Foot of a welded crane column that turns on a ball slewing ring. Datum: the slewing axis; x rearward, y right, in mm.

- Below: the ring's inner race, 249.9 mm outside and 150 mm bore, with 16 M12 threads, 28 mm deep, on a 190 mm circle. It must be centred.
- The fixed outer race lies 3 mm under the part. Its M12 socket screws, heads 18 mm, sit every 30 degrees from x on a 295 mm circle; those between the column's sides need key access from above. The column slews 9 degrees either way.
- Above: two 8 mm steel side plates at y = ±105 to ±113, from x = -287 to +235.
- A stud with a 24.8 mm spigot at x = -210, y = 200 takes 20 kN from the slewing cylinder.
- Overturning moment: 20 kN·m.
- Rainwater must not stand between the side plates.
- 100 a year.

The moment puts 4 x 20 / (16 x 0.19) = 26 kN on the worst screw, so the plate under the screws must be stiff. I take 25 mm S355: plasma-cut, drilled in a jig and welded to the side plates.

Welding distorts the face. A 250 mm seat is therefore milled 2 mm deep into the underside afterwards; it gives the race a flat bed and centres it with 0.1 mm of play. The 23 mm left suits an M12 x 45 screw, which then has 22 mm of thread in the race.

The plate is 260 mm wide, 17 mm beyond each side plate for an outer weld. An ear reaches out to the cylinder's stud, with a 25 mm hole for the spigot. Six 20 mm holes admit a key, and the heads themselves, to the outer screws between the sides. Four more, at y = ±128, lie under the plate's edges. With the column slewed fully to one side, two of them come out to 138 mm, where a 10 mm key passes the edge by 2 mm; the other two come out on the other side. Two 8.5 mm holes drain the column and hold the part for milling. The middle has a 120 mm opening.

The part in FreeCAD (millimetres):

```python
"""Column base, placed as in the machine: the slewing axis stands at x = 1000, and the underside lies at z = 793."""

import math
import FreeCAD as App
import Part
from FreeCAD import Vector

SLEW_X = 1000
RING_RACE = 250
RING_OUTER_CIRCLE, RING_INNER_CIRCLE = 295, 190
BASE_Z = 793
BASE_TOP = 818
BASE_Y = 130
BASE_HOLE = 120
RING_TOP = BASE_Z + 2
COLUMN_Y = 105
COLUMN_NOSE = (713, 880)
COLUMN_HEEL = 1235
SLEW_STUD = (790, 200)


def polar(r, angle, centre=(0, 0)):
    return (centre[0] + r * math.cos(math.radians(angle)), centre[1] + r * math.sin(math.radians(angle)))


def circle_of(d, count, start=0, centre=(0, 0)):
    return [polar(d / 2, start + 360 * k / count, centre) for k in range(count)]


def shifted(points, by):
    return [(u + by[0], v + by[1]) for u, v in points]


def outline(z, *corners):
    """A polygon; a third number rounds that corner."""
    points = [Vector(c[0], c[1], z) for c in corners]
    arcs, ends = [], []
    for i, c in enumerate(corners):
        corner = points[i]
        if len(c) < 3 or not c[2]:
            arcs.append(None)
            ends.append((corner, corner))
            continue
        r = c[2]
        back = (points[i - 1] - corner).normalize()
        ahead = (points[(i + 1) % len(points)] - corner).normalize()
        half = back.getAngle(ahead) / 2
        reach = r / math.tan(half)
        start, end = corner + back * reach, corner + ahead * reach
        middle = corner + (back + ahead).normalize() * (r / math.sin(half) - r)
        arcs.append(Part.Arc(start, middle, end).toShape())
        ends.append((start, end))
    edges = []
    for i, arc in enumerate(arcs):
        if arc:
            edges.append(arc)
        edges.append(Part.LineSegment(ends[i][1], ends[(i + 1) % len(ends)][0]).toShape())
    return Part.Face(Part.Wire(edges))


def holes(shape, d, centres, top=BASE_TOP + 1):
    """Cuts round holes from below the underside up to the given height."""
    bottom = BASE_Z - 1
    return shape.cut([Part.makeCylinder(d / 2, top - bottom, Vector(u, v, bottom)) for u, v in centres])


RING_OUTER_BOLTS, RING_INNER_BOLTS = circle_of(RING_OUTER_CIRCLE, 12), circle_of(RING_INNER_CIRCLE, 16, 11.25)
BASE_DRAINS = [(790, 0), (1200, 0)]  # also hold the base for milling
KEY_HOLES = [(SLEW_X + x, y) for x, y in RING_OUTER_BOLTS if abs(y) < COLUMN_Y]  # over the outer ring's bolts between the column's sides
milled = True

y, (x, reach) = BASE_Y, SLEW_STUD
p = outline(
    BASE_Z,
    (COLUMN_NOSE[0], -y, 10),
    (COLUMN_HEEL, -y, 10),
    (COLUMN_HEEL, y, 10),
    (x + 70, y, 20),
    (x + 25, reach + 30, 24),
    (x - 28, reach + 30, 24),
    (COLUMN_NOSE[0], y),
).extrude(Vector(0, 0, BASE_TOP - BASE_Z))
p = holes(p, BASE_HOLE, [(SLEW_X, 0)])
p = holes(p, 13.5, shifted(RING_INNER_BOLTS, (SLEW_X, 0)))
p = holes(p, 25, [SLEW_STUD])
p = holes(p, 20, KEY_HOLES)
p = holes(p, 8.5, BASE_DRAINS)
if milled:
    p = holes(p, RING_RACE, [(SLEW_X, 0)], RING_TOP)

result = p
Part.show(result)
```
